Each wheel axle of a 134 kg orchard robot turns in two sealed 6205 bearings (25 × 52 × 15 mm) that this piece holds on the hull wall; measured outward from the wall's outer face, they lie from −2 to 13 mm and from 59 to 74 mm, with a 46 mm spacer between their inner rings. The wall, 4.76 mm thick, has a level slot 60.3 mm wide and six slots for M6 screws on a 90 mm circle, along which the piece slides 8 mm to tighten a chain, and a rim of 120 mm bore turns round it from 52 mm out. With two wheels carrying everything, 660 N press down 84 mm out and 460 N push sideways at the ground, 180 mm below the axis, in dust and damp grass; 40 are needed a year.

The piece is round and must hold two bearings in line, so I turn it from 6061-T6. A flange of 106 × 11 mm takes the six M6 screws. A pilot of 59.95 mm, 4 mm long, guides it in the wall's slot and ends short of the inner face.

From the flange a tube of 64 mm runs out to 74 mm, well inside the rim. At its root the moment is 660 × 0.073 + 460 × 0.18 = 131 N·m. On 64 mm outside and 52 inside that gives 9 MPa, so the 6 mm wall is ample.

The bearing seats are 51.98 mm, a light press fit. Between them the bore narrows to 46 mm and forms two shoulders. The outer bearing sits against its shoulder; the inner one stays 0.3 mm clear, because the spacer already sets the distance and two hard stops would load the balls.

CAD program (OpenSCAD, mm):

```openscad
// Axle housing. z runs outward along the axle from the robot's centre plane; the wall's outer face is z = 148.

$fn = 192;
eps = 0.01;

CLEAR_6 = 6.6;
BEARING_6205 = [25, 33.6, 52, 15];  // bore, split, outside, width
PILOT_PLAY = 0.05;
LEAD_IN = 0.5;
TIGHT = 0.02;
HULL_HALF = 148;
HOUSING_D = 64;
HOUSING_FLANGE = 106;
HOUSING_T = 11;
HOUSING_PILOT = 60;
HOUSING_START = 144;
HOUSING_END = 222;
INNER_BEARING = 146;
OUTER_BEARING = HOUSING_END - BEARING_6205[3];

outside = BEARING_6205[2] - TIGHT;  // N7
width = BEARING_6205[3];
a = outside / 2;
b = HOUSING_D / 2;
c = HOUSING_FLANGE / 2;
p = (HOUSING_PILOT - PILOT_PLAY) / 2;

module ring(count, circle, z, first = 0)
    for (k = [0 : count - 1])
        rotate([0, 0, first + 360 / count * k])
            translate([circle / 2, 0, z])
                children();

module bore(d, depth)
    translate([0, 0, -depth - eps])
        cylinder(d = d, h = depth + 2 * eps);

// A profile of (radius, z) revolved about z.
module turned(points)
    rotate_extrude()
        polygon(points);

difference() {
    turned([
        [a + LEAD_IN, HOUSING_START],
        [p - LEAD_IN, HOUSING_START],
        [p, HOUSING_START + LEAD_IN],
        [p, HULL_HALF],
        [c, HULL_HALF],
        [c, HULL_HALF + HOUSING_T],
        [b, HULL_HALF + HOUSING_T],
        [b, HOUSING_END - 1],
        [b - 1, HOUSING_END],
        [a + LEAD_IN, HOUSING_END],
        [a, HOUSING_END - LEAD_IN],
        [a, OUTER_BEARING],
        [a - 3, OUTER_BEARING],
        [a - 3, INNER_BEARING + width + 0.3],
        [a, INNER_BEARING + width + 0.3],
        [a, HOUSING_START + LEAD_IN]
    ]);
    ring(6, 90, HULL_HALF + HOUSING_T, 30)
        bore(CLEAR_6, HOUSING_T);
}
```
